Ultrasonic probes screw onto the bottom of a stainless search tube, 19 mm outside with a 16.3 mm bore 14 deep, and this piece makes that joint: mechanical, electrical return and watertight under 150 mm of water. The probe has an 18 mm shoulder, and above it a barrel 12 mm long: a 14 mm neck 2.15 long, which carries a 14 x 1.5 O-ring, then a 5/8-24 UNEF thread up to 10.5 mm. A bought contact insert (flange 14.4 x 2.8 mm, knurled shank 12.7 x 10) must be fixed inside, its face 0 to 0.3 mm above the barrel's end. The assembly is lowered through sprung bushes that close to 18.6 mm when empty. Scanning puts 10 N sideways on the probe, 40 mm below the joint. Ten are made a year.

Everything here is concentric, so the piece is turned from 304, which resists water and takes solder.

The probe's shoulder stops on the lower face. Above it, a 16.4 mm bore 3 mm deep faces the probe's 14 mm neck. The 1.2 mm gap squeezes the 1.5 mm O-ring by 20%. The 5/8-24 thread follows, to 12.2 mm, and leaves 1.56 mm of wall.

A floor at 15 mm stops the insert's 2.8 mm flange, so its face lies at 12.2 mm, 0.2 above the barrel's end. The shank presses into a 12.63 mm reamed bore.

The upper spigot is 16.2 mm across and 12 long. In the tube's 16.3 mm bore that leaves 0.05 mm all round for solder, which both seals and conducts.

The outside is 19 mm, flush with the tube. The lowest 2 mm taper to 18, less than the bushes' 18.6, so they open as the tube comes down.

The model, in FreeCAD:

```python
"""Lower socket. The coupling nut of the UHF plug that is pressed into it."""

import FreeCAD as App
import Part
from FreeCAD import Vector

UHF_D = 15.875
UHF_CORE = 14.75
EDGE = 0.5  # chamfer of turned edges
TUBE_D = 19
SOCKET_L = 21.5
TUBE_SEAT_D = 16.3
SOCKET_SPIGOT_D, SOCKET_SPIGOT_L = TUBE_SEAT_D - 0.1, 12  # solder gap 0.05
NOSE_D, NOSE_L = 18, 2  # a 14 degree cone opens the liners as the tube is lowered
SEAL_BORE, SEAL_DEPTH, SOCKET_THREAD_END, SOCKET_FLOOR = 16.4, 3, 12.2, 15
SHANK_SEAT_D = 12.63


def half_section(*points):
    """Half of a round piece's section, from (radius, height) corners."""
    corners = [Vector(r, 0, z) for r, z in points]
    return Part.Face(Part.makePolygon(corners + corners[:1]))


top, spigot = SOCKET_L + SOCKET_SPIGOT_L, SOCKET_SPIGOT_D / 2
section = half_section((SEAL_BORE / 2 + 0.3, 0), (NOSE_D / 2, 0), (TUBE_D / 2, NOSE_L), (TUBE_D / 2, SOCKET_L), (spigot, SOCKET_L), (spigot, top - EDGE),
                       (spigot - EDGE, top), (SHANK_SEAT_D / 2, top), (SHANK_SEAT_D / 2, SEAL_DEPTH), (SEAL_BORE / 2, SEAL_DEPTH), (SEAL_BORE / 2, 0.6))
socket = section.revolve(Vector(0, 0, 0), Vector(0, 0, 1), 360)
for d, depth in ((UHF_D, SOCKET_THREAD_END), (UHF_CORE, SOCKET_FLOOR)):
    socket = socket.cut(Part.makeCylinder(d / 2, depth))

result = socket.removeSplitter()
Part.show(result)
```
